A soccer robot's tail rides on a steel ball in a plastic cup. Two like upright side plates, 7 mm apart, hang the cup from the deck; this is one of them. Measures are (y forward, z up) from the floor under the robot's middle.

- The deck's underside is at z 58.4 and its rear edge at y -75. The plate's top bears against it.
- A cross plate, 1.6 thick, joins the two plates at y -65, with its top at z 51.0. A 7 wide tab enters each, and one M3 screw through its middle draws everything up to the deck.
- Two M3 screws hold the cup at (-53, 19) and (-45, 19). A third M3 screw with a spacer ties the plates at (-62.5, 30.5).
- The ball's centre is at (-49, 6). Round it the cup bulges through the plate's plane, to a radius of 7.1.
- Load as the serial plug goes in: 41 N upward on the ball, shared by both plates.
- 4,000 a year, from a maker of circuit boards.

Flat, lightly loaded and wanted by a board maker: that points to FR4, 1.6 thick, drilled and routed on the same panels as the boards.

The ball lies ahead of the screw, so its load tries to tip the pair forward. The top edge therefore runs from y -75 to -56, and its front end, rounded by 0.8, takes the thrust. The screw has to hold 41 × 7.8/8.2 = 39 N, which is little for M3.

A slot, 1.8 high with 7.2 of straight length, takes the cross plate's tab. Its top is at z 51.0, so the tab lifts the cheek firmly against the deck.

Below, the plate leans forward to reach the cup's screws. Its bottom edge is at z 14.5, above the cup's bulge, which ends at 13.1. All three screw holes are 3.2.

CAD program (CadQuery, mm):

```python
"""Caster cheek."""

import math
import cadquery as cq

M3_HOLE = 3.2
LAMINATE = 1.6
DECK = 60  # top of the chassis
BELLY = DECK - LAMINATE
CASTER_SCREW = (0, -65)
CHEEK_OUTLINE = [(-75, BELLY), (-75, 48), (-67, 44), (-66.5, 36), (-70, 32), (-70, 29), (-57, 14.5), (-41, 14.5), (-41, 24), (-56, 48), (-56, BELLY)]
CHEEK_TIE = (-62.5, 30.5)
CROSS_Z = 49.4
CROSS_TAB = 7
CASTER_Y = -49
BALL_D = 12
CUP_SCREWS = [(-4, 13), (4, 13)]  # from the ball's centre


def about(centre, offsets):
    return [(centre[0] + dx, centre[1] + dy) for dx, dy in offsets]


def holes(places, d):
    """Round cutters through the sheet."""
    return cq.Workplane("XY").pushPoints(places).circle(d / 2).extrude(LAMINATE)


def corners(body, *points):
    return body.edges("|Z").filter(lambda e: any(math.dist((e.Center().x, e.Center().y), p) < 0.01 for p in points))


cheek = cq.Workplane("XY").polyline(CHEEK_OUTLINE).close().extrude(LAMINATE)
cheek = corners(cheek, *CHEEK_OUTLINE[2:4], *CHEEK_OUTLINE[6:10]).fillet(3)
cheek = corners(cheek, *CHEEK_OUTLINE[:2], *CHEEK_OUTLINE[4:6], CHEEK_OUTLINE[-1]).fillet(0.8)
cheek = cheek.cut(holes([CHEEK_TIE, *about((CASTER_Y, BALL_D / 2), CUP_SCREWS)], M3_HOLE))
slot = (
    cq.Workplane("XY")
    .center(CASTER_SCREW[1], CROSS_Z + LAMINATE / 2 - 0.1)  # the cross plate bears on the slot's top
    .slot2D(CROSS_TAB + 0.2 + LAMINATE + 0.2, LAMINATE + 0.2)
    .extrude(LAMINATE)
)

result = cheek.cut(slot)
```
